- One of two strips that roof a toy catapult, left and right of a central gap. The same part, turned over, serves both sides. 60,000 a year.
- Datum: centreline y = 0; u forward; mm. The strip's underside lies on the side wall's top edge.
- Through the gap move a fin, 4 thick, from u −92 to −10.5, and behind a plane's tail a pusher with its ring, up to 12.8 wide, from u −74 to −13.
- Ahead of them stands the folded keel of a paper plane, about 5 across at this height if left to spring open. The strips must hold it lightly.
- Side wall at y 8.25, 2.5 thick: tabs 24 long at u −91, with a 2.2 gap at −87.5, and 6 long at u −5.
- Rear plate: a prong 6 × 2.5, crosswise, at u −109.25, y 6.5.
- A shelf 11.5 below has a 6 mm wide ear at u 6.5, y 9.5.
- Fitted last, by hand, without glue.

The inner edge does the work, so the strip is a flat profile, laser-cut from 2.5 mm MDF.

That edge has four steps. At the rear the strips nearly touch, 0.2 mm apart. From u −93 they leave 5.2 mm for the fin, and from −75 to −12.5 they leave 14 mm for the pusher, so both pass with 0.6 mm a side. At the front the gap closes to 4.8 mm, which the fin's tip enters with 0.4 mm a side. The keel springs against both edges there and stays put while the plane overhangs.

Slots take the wall's two tabs and the rear plate's prong. The wall's long tab gets a rubber ring on top. The short tab takes none, so at the front the strip grows a small ear above the shelf's, and a ring stretched over both pulls it down.

Turned over, the flat strip is its own mirror image, so one shape makes both sides. The outer edge tapers from 18 to 15.5 mm.

CAD program (OpenSCAD, mm):

```openscad
// Top strip.

$fn = 96;

THIN = 2.5;
THICK = 4.0;
PLAY = 0.2;  // a slot is this much larger than its tab
RUN = 0.2;  // gap a side between faces that guide each other
CLEAR = 0.6;  // gap between faces that only pass each other
RING_HIGH = 2.0;
NOTCH = 0.8;
TAB_HEAD = 2.5;
TAB_ROUND = 1.5;
LONG_TAB = 24.0;
TAB_GAP = 2.2;
CHANNEL = 14.0;  // takes a 13 mm foam dart
WALL_Y = (CHANNEL + THIN) / 2;
WALL_REAR = -108.0;
TOP_TAB_AT = -91.0;
TOP_TAB_SPLIT = 3.5;
BROW_TAB_AT = -5.0;
BROW_TAB = 6.0;
EAR_TAB_AT = 6.5;
EAR_TAB = 6.0;
STRIP_REAR = -113.0;
STRIP_FRONT = 12.0;
STRIP_REAR_Y = 18.0;
STRIP_FRONT_Y = 15.5;
KEEL_GAP = 4.8;
FIN_SLOT_REAR = -93.0;
PUSHER_SLOT_REAR = -75.0;
PUSHER_SLOT_FRONT = -12.5;
REAR_WALL_U = WALL_REAR - THIN / 2;
PRONG_Y = 6.5;
PRONG_WIDE = 6.0;

fin = THICK / 2 + CLEAR;
pusher = CHANNEL / 2;
outer = WALL_Y + THIN / 2;

function xy(p) = [p[0], p[1]];
function unit(v) = v / norm(v);

// The arc that rounds corner b, between its neighbours a and c.
function arc(a, b, c, r) =
    let (
        u = unit(a - b),
        v = unit(c - b),
        half = acos(u * v) / 2,
        centre = b + unit(u + v) * r / sin(half),
        from = b + u * r / tan(half) - centre,
        start = atan2(from[1], from[0]),
        sweep = -sign(cross(u, v)) * (180 - 2 * half),
        steps = ceil($fn * abs(sweep) / 360)
    )
    [for (i = [0 : steps]) centre + r * [cos(start + sweep * i / steps), sin(start + sweep * i / steps)]];

// A polygon; a third number rounds that corner.
module outline(corners) {
    n = len(corners);
    polygon([
        for (i = [0 : n - 1])
            let (c = corners[i])
            each len(c) == 3
                ? arc(xy(corners[(i + n - 1) % n]), xy(c), xy(corners[(i + 1) % n]), c[2])
                : [c]
    ]);
}

// A tab with a notch on each edge for its ring.
module tab(wide, through = THIN) {
    half = wide / 2;
    neck = half - NOTCH;
    low = through;
    high = low + RING_HIGH;
    tip = high + TAB_HEAD;
    outline([
        [half, -1], [half, low], [neck, low], [neck, high], [half, high], [half, tip, TAB_ROUND],
        [-half, tip, TAB_ROUND], [-half, high], [-neck, high], [-neck, low], [-half, low], [-half, -1]
    ]);
}

// The slot for a tab; a split tab has two.
module slot(long, thick = THIN, split = undef) {
    ends = is_undef(split)
        ? [[-long / 2, long / 2]]
        : [[-long / 2, split - TAB_GAP / 2], [split + TAB_GAP / 2, long / 2]];
    for (e = ends)
        translate([(e[0] + e[1]) / 2, 0])
            square([e[1] - e[0] + PLAY, thick + PLAY], center = true);
}

linear_extrude(height = THIN, center = true)
    difference() {
        union() {
            outline([
                [STRIP_REAR, PLAY / 2],
                [FIN_SLOT_REAR, PLAY / 2],
                [FIN_SLOT_REAR, fin],
                [PUSHER_SLOT_REAR, fin],
                [PUSHER_SLOT_REAR, pusher],
                [PUSHER_SLOT_FRONT, pusher],
                [PUSHER_SLOT_FRONT, KEEL_GAP / 2, 1],
                [STRIP_FRONT, KEEL_GAP / 2, 1.5],
                [STRIP_FRONT, outer, 1.5],
                [1, outer],
                [-4, STRIP_FRONT_Y, 4],
                [STRIP_REAR, STRIP_REAR_Y, 2]
            ]);
            translate([EAR_TAB_AT, outer]) tab(EAR_TAB, through = RUN);
        }
        translate([TOP_TAB_AT, WALL_Y]) slot(LONG_TAB, split = TOP_TAB_SPLIT);
        translate([BROW_TAB_AT, WALL_Y]) slot(BROW_TAB);
        translate([REAR_WALL_U, PRONG_Y]) rotate(90) slot(PRONG_WIDE);
    }
```
